- Shuts the underside of an air valve's body after the poppet has gone in, and carries the poppet's spring.
- Heights are from the body's underside; nothing may stand below it.
- Body, PBT-GF30: a mouth that narrows from 10.4 mm to 9.9 mm at 0.5, a 9.9 mm bore to 1.6, a cone to 9.2 mm at 2.7, a 9.2 mm bore to 4.6, then a step in to 8.9 mm. Guide ribs, 8.5 mm across, begin at 5.45.
- Seal: one O-ring, 7.5 × 1.
- Spring: 5.2 mm outside; its foot must be at 1.6.
- Poppet: its back comes down to 5.7, and its 3.8 mm spigot to 3.7, inside the spring.
- Pushed out by 107 N at 15 bar and 157 N at proof pressure, air and spring together.
- Fitted once; 100,000 a year.

The plug holds 157 N and is never opened, so it is ultrasonically welded. It is moulded in the body's resin, PBT-GF30. The weld only holds; the O-ring seals.

At its foot a step of 10.2 mm melts 0.15 mm a side into the 9.9 mm bore over 1.1 mm. That is 34 mm² of weld: 3.1 MPa at 15 bar and 4.6 MPa at proof. The body's cone catches the melt before it reaches the O-ring. The plug is sunk 0.2 mm, so it can't stand proud.

Above, an 8.95 mm flange fits the seal bore with 0.25 mm of play and ends at 3.2. The O-ring lies between it and the body's step at 4.6, round a 7.7 mm neck, and is squeezed by 25%.

The neck is hollow: a 5.6 mm cup holds the spring upright on its floor at 1.6. It ends at 5.2, clear of the ribs and 0.5 mm below the poppet's back at its lowest; the spigot stays 2.1 mm off the cup's floor.

The model, in CadQuery:

```python
"""Plug. A cup for the poppet spring; the welder sinks it just under the base, and the cone of the bore traps the melt.
The solid is drawn from the plug's foot, 0.2 mm above the body's underside;
PLUG_Z, PLUG_RING_Z, PLUG_TOP and CUP_Z are from the underside."""

import math
import cadquery as cq

CORE_DRAFT = 0.6
PLAY, LEAD = 0.25, 0.4  # the flange's play in the seal bore, on the diameter; length of the neck's lead-in
SEAL_BORE = 9.2
GLAND_D = 7.7
GLAND_W = 1.4
SHEAR = 0.15
WELD_L = 1.1
WELD_LEAD = 0.3
PLUG_D, PLUG_Z, PLUG_RING_Z, PLUG_TOP, CUP_D, CUP_Z = 9.9, 0.2, 3.9, 5.2, 5.6, 1.6


def lean(height):
    """What a core's draft comes to over that height."""
    return height * math.tan(math.radians(CORE_DRAFT))


pilot, gland, top, floor = (SEAL_BORE - PLAY) / 2, GLAND_D / 2, PLUG_TOP - PLUG_Z, CUP_Z - PLUG_Z
flange = PLUG_RING_Z - GLAND_W / 2 - PLUG_Z
weld_r, weld_top = PLUG_D / 2 + SHEAR, WELD_LEAD + WELD_L

plug = (
    cq.Workplane("XZ")
    .polyline([(0, 0), (weld_r, 0), (weld_r, weld_top), (pilot, weld_top), (pilot, flange), (gland, flange),
               (gland, top - LEAD), (gland - LEAD / 3, top),
               (CUP_D / 2 + lean(top), top), (CUP_D / 2, floor), (0, floor)])
    .close()
    .revolve(360, (0, 0), (0, 1))
)

result = plug
```
